Cabinet doors hang from rollers that run on a bar above them. This part joins a roller's axle to the face of the door. Heights are from the axle's centre.

- Axle: 7.9 across, its flat end against this part's rear face, tapped M4. The roller is 26 across, and its middle is 11 behind that face.
- Door: top edge 26 below. Its top rail is 58 high, with two pilots for 3.5 x 20 countersunk screws, 46 and 66 below.
- Worst load: 343 N up through the roller.
- A cornice's lower edge is 16 above, and the door can lift by 2.
- It is in plain view and should hide the roller.
- Eight a cabinet, 2400 a year; no press tools.

The roller sits behind this part, so the load bends it as well as pulling it. The moment is 343 x (11 + 1.5) = 4290 N·mm, and it runs down to the upper screw. There the countersink leaves 19 of the 26 width. In 3 mm S235 steel that gives 4290 / (19 x 3² / 6) = 150 MPa, against a yield of 235.

A flat plate does the job, so it is cut by laser, drilled, countersunk and powder coated, with no bends.

It is 26 wide, to cover the roller, and 90 long. The top is 13.5 above the axle. That hides the roller's rim and stays 0.5 below the level of the cornice's lower edge when the door is lifted. The lower end stops within the door's rail. A 4.2 hole takes the axle's screw, and the corners have a radius of 4.

The part in FreeCAD (millimetres):

```python
"""Strap."""

import FreeCAD as App
import Part
from FreeCAD import Vector

IRON, CORNER_R = 3, 4
TRACK_D = 16
LIFT = 2  # 3 less than the depth of a roller's groove, so a door can't be lifted off
STRAP_W, STRAP_H, STRAP_TOP, STRAP_HOLES = 26, 90, 13.5, (20, 40)
ROLLER_ROOT = 16
FITTING = (3.5, 20)
AXLE_SCREW = (4, 12)  # ISO 7380 M4, length
TRACK_UP = LIFT + TRACK_D / 2
AXLE_UP = TRACK_UP + (TRACK_D + ROLLER_ROOT) / 2
STRAP_SCREWS = [(0, -AXLE_UP - down) for down in STRAP_HOLES]


def plate(width, height, thick, radius=CORNER_R, z=0):
    """An iron plate that lies on the face y = 0."""
    box = Part.makeBox(
        width, thick, height, Vector(-width / 2, -thick, z - height / 2)
    )
    corners = [e for e in box.Edges if abs(e.tangentAt(e.FirstParameter).y) > 0.99]
    return box.makeFillet(radius, corners)


inward = Vector(0, 1, 0)
holes = [
    Part.makeCylinder((AXLE_SCREW[0] + 0.2) / 2, IRON + 2, Vector(0, -IRON - 1, 0), inward)
]
for x, z in STRAP_SCREWS:
    holes.append(
        Part.makeCylinder((FITTING[0] + 0.5) / 2, IRON + 2, Vector(x, -IRON - 1, z), inward)
    )
    # a 90 degree countersink is as deep as its radius
    holes.append(Part.makeCone(FITTING[0], 0, FITTING[0], Vector(x, -IRON, z), inward))

strap = plate(STRAP_W, STRAP_H, IRON, z=STRAP_TOP - STRAP_H / 2)
for hole in holes:
    strap = strap.cut(hole)

result = strap
Part.show(result)
```
